This pin stands upright at the end of a crank and drives the connecting rod of a gantry trolley. Heights are measured from the lower face of the rod end's ball.

- Rod end: ball bore 25 mm, ball 31 mm wide with end faces about 30 mm across; its housing is 60 mm across and 22 mm wide, and tilts slightly.
- Crank: two parallel plates, each 10 mm thick, with top faces 69.5 and 159.5 mm below the datum. Their ends are rounded at 50 mm about the pin's axis, and their holes are cut to suit.
- The ball must be clamped axially and come off for service.
- Load: 3.6 kN sideways at the ball's middle, reversing with every crossing.
- Indoors, cement dust.
- 30 a year.

The load is small but reverses, and it acts above the upper plate, so the pin has to be held in both. I turn it from 70 mm bright bar in S355, which welds well. Only the upper end needs turning. The bar's own surface passes through both plates and stands 10 mm out below the lower one, which leaves a ledge for the weld.

Above the plates the bar tapers to a 34 mm collar. That supports the ball's whole end face and keeps the thicker part 22.5 mm below the tilting housing. The seat is 24.98 mm, a push fit in the ball. At its root the stress is 3.6 kN × 15.5 mm / 1534 mm³ = 36 MPa.

An M20 thread follows a 5 mm relief. The thread starts 1 mm inside the ball's upper face, so a nut clamps the ball and never bottoms. It runs 28 mm past the ball, enough for a self-locking nut.

The part in CadQuery (millimetres):

```python
"""Crank pin."""

import cadquery as cq

LEAD_IN = 1
TRAVEL_DRIVE_COLLAR_L = 15  # 2.2 kW, IEC 100L
DRIVE_Z = 3560
ROD_Z = 3770
HUB_Z = DRIVE_Z + TRAVEL_DRIVE_COLLAR_L
PIN_D, PIN_COLLAR, PIN_THREAD, PIN_THREAD_L, PIN_RELIEF = 70, 34, 20, 28, (16.4, 5)  # relief DIN 76: diameter, width
EYE_BORE = 25
EYE_BALL_W = 31
SLIP = 0.02  # comes off a shaft that is pushed home by hand


def turned(*profile):
    """A profile of (diameter, z), turned about z."""
    return (
        cq.Workplane("XZ")
        .polyline([(d / 2, z) for d, z in profile])
        .close()
        .revolve(360, (0, 0, 0), (0, 1, 0))
    )


foot_z = HUB_Z

low, seat, tip = foot_z - ROD_Z + EYE_BALL_W / 2, EYE_BALL_W - LEAD_IN - PIN_RELIEF[1], EYE_BALL_W + PIN_THREAD_L
neck, (relief, width) = (PIN_D - PIN_COLLAR) / 2, PIN_RELIEF

result = turned((0, low), (PIN_D, low), (PIN_D, -2 * neck), (PIN_COLLAR, -neck), (PIN_COLLAR, 0), (EYE_BORE - SLIP, 0), (EYE_BORE - SLIP, seat - LEAD_IN),
                (EYE_BORE - SLIP - 2 * LEAD_IN, seat), (relief, seat), (relief, seat + width), (PIN_THREAD, seat + width), (PIN_THREAD, tip - 2 * LEAD_IN), (PIN_THREAD - 4 * LEAD_IN, tip), (0, tip))
```
